Design the hand-hold for a carrying handle on a rental cleaning robot.
- Handle: 10 mm steel rod. The top bar runs between two legs 132 mm apart on centres, with bends of 12 mm radius on the centre line. The legs lead toward the robot.
- Load: at worst 340 N on one hand, pulling away from the robot.
- Hands: bare or in wet gloves.
- The hold must not turn or slide on the rod.
- Years of sun, rain and detergent.
- 5,000 a year.

On a bare 10 mm rod, 340 N over a hand's 85 mm presses with 0.4 N/mm². A 24 mm wide grip brings that down to 0.17. I mould it in EPDM, which stands sun and water, straight onto the rod, so there is no slit to open and no sleeve to slip. EPDM does not stick to bare steel, so the rod is first blasted and coated with a rubber-to-metal bonding agent. That bond keeps the grip from turning.

The grip is 120 mm long and covers the start of both bends, which also helps to stop it from sliding. Against turning the bends do little, as the rod is only 1.6 mm off its line at the grip's ends. At its middle it is 36 mm deep, with more rubber on the fingers' side than on the palm's. The fingers' side has two shallow hollows, 36 mm either way from the middle.

The back is crowned and raised by 0.7 mm. A collar at each end, 1.2 mm proud at the sides and 1.6 mm on the fingers' side, keeps a wet glove from sliding off. On the palm's side it is level with the raised back and stops nothing. The section is symmetrical about the rod's plane, so the rod lies in the mould's parting face.

CAD program (CadQuery, mm):

```python
"""Grip. Moulded over the bail, with a raised, crowned back, two finger hollows and a collar at each end."""

import cadquery as cq

SIDES = (1, -1)  # right, left
HANDLE_SPAN = 132
HANDLE_LEG = 79
ROD_D = 10
ROD_BEND = 12
GRIP_ROWS = [(0, -19, 16, 12), (18, -17.5, 15.5, 12), (36, -15, 14, 11.5), (50, -16.5, 12.5, 11), (60, -17.5, 11, 11)]  # along, low, high, half width
GRIP_BACK, GRIP_STEP, GRIP_COLLAR = 5, 0.7, (4, 1.2)  # where the raised back begins and how high it is; length and height of the end collars


def make_handle_bail():
    """Cold-drawn rod, with its top run along x. A pull of 400 N gives 170 MPa at the threads."""
    x = HANDLE_SPAN / 2
    path = (
        cq.Workplane("XY")
        .moveTo(-x, -HANDLE_LEG)
        .lineTo(-x, -ROD_BEND)
        .tangentArcPoint((ROD_BEND - x, 0), relative=False)
        .lineTo(x - ROD_BEND, 0)
        .tangentArcPoint((x, -ROD_BEND), relative=False)
        .lineTo(x, -HANDLE_LEG)
        .wire()
    )
    return cq.Workplane("XZ", origin=(-x, -HANDLE_LEG, 0)).circle(ROD_D / 2).sweep(path)


def grip_section(x, low, high, half, proud):
    return cq.Workplane("YZ", origin=(x, (low + high) / 2, 0)).ellipse((high - low) / 2 + proud, half + proud)


def grip_loft(proud):
    rows = [(-x, *rest) for x, *rest in GRIP_ROWS[:0:-1]] + GRIP_ROWS
    wires = [grip_section(*row, proud).val() for row in rows]
    return cq.Workplane(obj=cq.Solid.makeLoft(wires))


def grip_form():
    (end, low, high, half), (collar, rise) = GRIP_ROWS[-1], GRIP_COLLAR
    back = grip_loft(GRIP_STEP).intersect(
        cq.Workplane("XY")
        .box(2 * (end - 1), 2 * high - GRIP_BACK, 4 * half, centered=(True, False, True))
        .translate((0, GRIP_BACK, 0))
    )
    form = grip_loft(0).union(back)
    for s in SIDES:
        form = form.union(grip_section(s * end, low, high, half, rise).extrude(-s * collar))
    return form


result = grip_form().cut(make_handle_bail())
```
